The mower's hand-held control unit lifts out of a bay on its deck. Design the lower half of its case, 20,000 a year.

z = 0 is the deck's surface; x and y lie in it. The upper half has this outline, as corners (x, y): (-82, 9), (-46, 9), (-32, 21), (80, 21), (113, 92), (52, 118), (-52, 118), (-113, 92), all well rounded. The bay's floor is at z = -18, with 0.6 mm of room round that outline.

- Foam seal, 3 mm wide: its underside is at z = -9.
- Circuit board: underside at z = -10.6. It is clamped against five bosses of the upper half, which take 2.9 x 13 screws from below, at (±96, 88), (-28, 33), (50, 33) and (0, 109).
- Two magnets, 12 x 3 mm, are glued inside on the floor at (±78, 72), and hold the unit in its bay.
- Lead: a grommet at (0, 50), for a 9 mm hole in a 3 mm wall. Its flange, 13 mm across and 1.5 mm thick, lies under the base, in a pocket of the bay's floor: x = -56 to 56, y = 28 to 98, and some 15 mm deep at the lead.

It gets rain, sun and drops from the hand.

The base is a shallow tray, 9 mm high, that must seal, carry the board and sit flat in the bay. ASA stands sun and knocks, and moulding forms the tray with all its bosses in one shot.

Walls and floor are 2.2 mm. A thin floor also keeps the magnets near those under the bay. The inside is 5.2 mm high under the board, enough for magnets of 3 mm. The lower edge is bevelled by 3 mm, so the unit finds its bay.

Five bosses of 10.4 mm rise to z = -10.6 and press the board against the upper half. Each screw thus clamps base, board and top together. From below, wells of 6.4 mm sink the screw heads, so nothing scratches the bay. They end 2.4 mm under the board, and the screws keep about 9 mm for their thread. But the screws pass inside the foam seal, and a bare head doesn't keep rain out of its 3.2 mm hole: the tray could leak at all five. So each screw is driven with a bead of neutral-cure silicone under its head, which squeezes it into a ring round the hole. The thread in the upper half starts 4 mm further up and stays clean. The silicone sets within a day, and whoever opens the unit must renew it.

Round the lead's 9 mm hole the floor is thickened to 3 mm, as the grommet needs. All holes lie in line with the mould's opening, so no slides are needed.

The model, in CadQuery:

```python
"""Console base."""

import math
import cadquery as cq

WALL = 3  # the floor's thickness round the lead's hole
DRAFT = 0.02  # 1.15 degrees
BOARD_CLEAR = 3.2
CONSOLE_PLAN = [(-82, 9, 22), (-46, 9, 22), (-32, 21, 22), (80, 21, 16), (113, 92, 16), (52, 118, 100), (-52, 118, 100), (-113, 92, 16)]
BAY_DEPTH = 18
CONSOLE_SPLIT, CONSOLE_WALL = -8, 2.2
CONSOLE_BOARD_Z, CONSOLE_RIM = -10.6, CONSOLE_SPLIT - 1
CONSOLE_SCREWS = [(-96, 88), (96, 88), (-28, 33), (50, 33), (0, 109)]  # driven with silicone under their heads, against rain
CONSOLE_LEAD = (0, 50)


def grown(points, grow):
    """The corners of an anticlockwise outline, moved outward."""
    spots, out = [cq.Vector(p[0], p[1]) for p in points], []
    for a, p, b in zip(spots[-1:] + spots, spots, spots[1:] + spots[:1]):
        m, n = ((v - u).normalized().cross(cq.Vector(0, 0, 1)) for u, v in ((a, p), (p, b)))
        out.append(p + (m + n) * (grow / (1 + m.dot(n))))
    return out


def outline(points, z=0, grow=0):
    """A closed outline through corners (x, y, radius), anticlockwise."""
    spots, corners = grown(points, grow), []
    for a, p, b, given in zip(spots[-1:] + spots, spots, spots[1:] + spots[:1], points):
        u, v = (a - p).normalized(), (b - p).normalized()
        radius, half = given[2] + math.copysign(1, v.cross(u).z) * grow, math.acos(u.dot(v)) / 2
        reach = radius / math.tan(half)
        corners.append((p + u * reach, p + (u + v).normalized() * (radius / math.sin(half) - radius), p + v * reach))
    start, middle, end = corners[0]
    plan = cq.Workplane("XY", origin=(0, 0, z)).moveTo(start.x, start.y).threePointArc(middle, end)
    for start, middle, end in corners[1:]:
        plan = plan.lineTo(start.x, start.y).threePointArc(middle, end)
    return plan.close().val()


def pegs(d, z0, z1, spots, draft=0):
    """Rounds of diameter d at z0, which narrow by the draft on their way up to z1."""
    return (
        cq.Workplane("XY", origin=(0, 0, z0))
        .pushPoints(spots)
        .circle(d / 2)
        .extrude(z1 - z0, taper=math.degrees(math.atan(draft)))
    )


def console_body(inset=0):
    """The lower half."""
    sections = [
        (CONSOLE_RIM + inset, 0),
        (-BAY_DEPTH + 3 + inset * 0.4, 0.3),
        (-BAY_DEPTH + inset, 3 - inset * 0.6),
    ]
    wires = [outline(CONSOLE_PLAN, z, -inset - back) for z, back in sections]
    return cq.Workplane(obj=cq.Solid.makeLoft(wires, True))


floor = -BAY_DEPTH
base = (
    console_body()
    .cut(console_body(CONSOLE_WALL))
    .union(pegs(10.4, floor + 1, CONSOLE_BOARD_Z, CONSOLE_SCREWS, DRAFT))
    .union(pegs(14, floor + 1, floor + WALL, [CONSOLE_LEAD], DRAFT))
    .cut(pegs(6.4, floor - 1, CONSOLE_BOARD_Z - 2.4, CONSOLE_SCREWS, DRAFT))
    .cut(pegs(BOARD_CLEAR, floor, 0, CONSOLE_SCREWS))
    .cut(pegs(9, floor - 1, floor + 4, [CONSOLE_LEAD]))
)

result = base
```
